Twelve times per aircraft, 720 a year, a piece must join a rotor blade to the hub so that the blade can flap.

Datum: the flap pin's axis, level and square to the blade; x out along the blade, in mm. The hub's lug with its bushes is 35 wide. The pin is a shoulder screw, 10 in diameter and 50 long. The lug's flat outer face is 11.9 from the pin, and its top 14.3 above. The blade rests 2.75° up, on a rubber stud in that face. Metal must meet metal at 20° above rest and 16° below.

The blade's root is 24.94 thick over its two 28 mm friction washers, with an upright M8 bolt at x = 107. It can turn a little about that bolt, and must be stopped at 7° each way. Its end has a central notch 13 wide for this, which reaches x = 82.

Blade pull is about 6.5 kN at full speed. It works outdoors.

The two joints lie at right angles, so the piece is a double fork: upright cheeks round the lug and level tines round the blade. It is milled from 7075-T6 plate, first in side view, then in plan, and anodised.

The cheeks stand 35.2 mm apart, for 0.2 mm of play, and are 50 mm over all to suit the pin. Each is 7.4 mm thick with a 28 mm eye, so the pull gives 6,500 / (2 x 18 x 7.4) = 24 MPa. Stiffness and wear matter more than strength here.

The fork's floor lies 16.5 mm from the pin. Its lower edge meets the lug's face at 16° down, and the floor meets the lug's top edge at 20° up. No separate stops are needed.

The tines leave a 25 mm slot for the root. A 6 mm hole through both at x = 78.5 takes a cross pin. In the 13 mm notch it has 3.5 mm each way, at 28.5 mm from the bolt, which is 7°. A 20 mm bore lightens the solid middle.

The part in build123d (millimetres):

```python
"""Grip. A double fork: upright cheeks round the lug, level tines round the blade."""

from build123d import *

PIN_D = 10
CROTCH = 16.5
LUG_W = 33
GRIP_W, GRIP_EYE, GRIP_HUMP, GRIP_TINE, GRIP_SLOT, GRIP_THROAT, GRIP_BORE = 50, 14, (40, 24), 20, 25, 45, 20
TINE_W, TINE_EYE, GRIP_TAPER = 26, 30, (17, 48)
BUSH_FLANGE = (18, 1)
FORK_PLAY = 0.2
BLADE_BOLT = 107
LAG_PIN = (6, 40)
LAG_PIN_X = 78.5
UP = (Align.CENTER, Align.CENTER, Align.MIN)
GRIP_END, FORK_GAP = BLADE_BOLT + TINE_EYE / 2, LUG_W + 2 * BUSH_FLANGE[1] + FORK_PLAY


def grip_side():
    with BuildSketch() as side:
        with BuildLine():
            FilletPolyline((0, GRIP_EYE), GRIP_HUMP, (BLADE_BOLT - 16, GRIP_TINE), (GRIP_END + 1, GRIP_TINE), radius=20)
            mirror(about=Plane.XZ)
            CenterArc((0, 0), GRIP_EYE, 90, 180)
            Line((GRIP_END + 1, GRIP_TINE), (GRIP_END + 1, -GRIP_TINE))
        make_face()
        with Locations((GRIP_THROAT + 60, 0)):
            RectangleRounded(120, GRIP_SLOT, 10, mode=Mode.SUBTRACT)
        Circle(PIN_D / 2, mode=Mode.SUBTRACT)
    return side.sketch


def grip_plan():
    half = [(-GRIP_EYE - 1, GRIP_W / 2), (GRIP_TAPER[0], GRIP_W / 2), (GRIP_TAPER[1], TINE_W / 2), (BLADE_BOLT, TINE_W / 2)]
    with BuildSketch() as plan:
        Polygon(*[(x, -y) for x, y in half], *half[::-1], align=None)
        with Locations((BLADE_BOLT, 0)):
            Circle(TINE_EYE / 2)
        fillet(plan.vertices().filter_by(lambda v: 0 < v.X < BLADE_BOLT - 1), 15)
        with Locations((BLADE_BOLT, 0)):
            Circle(4.1, mode=Mode.SUBTRACT)
        with Locations((LAG_PIN_X, 0)):
            Circle(LAG_PIN[0] / 2, mode=Mode.SUBTRACT)
        with Locations((CROTCH - 30, 0)):
            RectangleRounded(60, FORK_GAP, 4.2, mode=Mode.SUBTRACT)
    return plan.sketch


with BuildPart() as grip:
    extrude(Plane.XZ * grip_side(), amount=GRIP_W / 2, both=True)
    extrude(grip_plan(), amount=30, both=True, mode=Mode.INTERSECT)
    with Locations(Plane((GRIP_THROAT - 20, 0, 0), z_dir=(1, 0, 0))):
        Cylinder(GRIP_BORE / 2, 40, align=UP, mode=Mode.SUBTRACT)

result = grip.part
```
